Two arms of a small quadcopter meet at its centreline, and this part clamps their roots down onto the floor plate with M2 bolts: from below at (±7.6, 0), ending in this part, and from above at (±23.4, 1.7), in mm with y to the rear. Each arm is 9.2 mm wide at the clamp and carries a rotor at (±72, -4.7) that lifts 4 N; standoffs of 3.5 mm diameter stand at (±12.25, -7.2), and a circuit board on soft dampers, 29 mm wide, begins at y = 5.4 at the same height and needs 2 mm to move. The yearly need is 1,000, and motor wires pass over the top.

The rotors' lift prises the arms upward, so the clamp must reach well out along them. I make it one strip, 61 mm long, from edge to edge of both clamped roots. It is drilled and routed from 2 mm phenolic laminate, which is safe under the motor wires.

With its inner end bearing on the floor plate, an arm pushes up at the strip's end with about 4 x 72/30 = 9.6 N. That end stands 6.5 mm beyond the outer bolt, and the section there is 11 mm wide less a 2.2 mm hole, so the stress is about 11 MPa.

In the middle the strip is only 8.4 mm wide. That leaves 0.45 mm to the standoffs in front and the 2 mm to the board behind. Beyond the board it widens over the arms. The inner holes are 3.2 mm and take press nuts for the bolts from below; the outer ones are plain 2.2 mm.

The model, in build123d:

```python
"""Front brace."""

import math
from collections import namedtuple
from build123d import *

PLATE = 2
M2_CLEAR = 2.2
PRESS_NUT_HOLE = 3.2
Arm = namedtuple("Arm", "x y heading root bolt inner_bolt")
FRONT = Arm(72, -47, -7.5, -42.5, -49, (7.6, -42.3))
REAR = Arm(69.5, 47, 45, -60.5, -67, (5, 1.5))
ROOT_HALF = 4.6
BAY_FRONT, BAY_REAR = -38.9, -1.9


def on_arm(arm, along, across=0):
    """A point of the left arm in the aircraft's plan."""
    c, s = math.cos(math.radians(arm.heading)), math.sin(math.radians(arm.heading))
    return arm.x + along * c - across * s, arm.y + along * s + across * c


ROOTS = {
    FRONT: ([(0, -47.3, 0), (14, -47.3, 5)], [(0, BAY_FRONT, 0), (16, BAY_FRONT, 2), (21, -35, 2)]),
    REAR: ([(0, BAY_REAR, 0), (14.7, BAY_REAR, 1.2), (19, -6.2, 0.6), (22.8, -6.2, 0.6)], [(0, 4.8, 0), (20.8, 4.8, 1.2)]),
}


def rounded(corners):
    """A flat outline through corners (x, y, radius)."""
    if sum(a[0] * b[1] - b[0] * a[1] for a, b in zip(corners, corners[1:] + corners[:1])) < 0:
        corners = corners[::-1]
    with BuildSketch() as outline:
        Polygon(*[corner[:2] for corner in corners], align=None)
        for x, y, radius in corners:
            if radius:
                fillet(outline.vertices().sort_by_distance((x, y, 0))[0], radius)
    return outline.sketch


def both_sides(half):
    return half + [(-x, y, r) for x, y, r in half[::-1]]


arm = FRONT

ahead, behind = ROOTS[arm]
half = ahead[1:] + [(*on_arm(arm, arm.root, side * ROOT_HALF), 0.5) for side in (-1, 1)] + behind[:0:-1]
with BuildPart() as plate:
    extrude(rounded([(x, y - arm.inner_bolt[1], r) for x, y, r in both_sides(half)]), PLATE)
    for (x, y), hole in ((on_arm(arm, arm.bolt), M2_CLEAR), (arm.inner_bolt, PRESS_NUT_HOLE)):
        with Locations((x, y - arm.inner_bolt[1]), (-x, y - arm.inner_bolt[1])):
            Hole(hole / 2)

result = plate.part
```
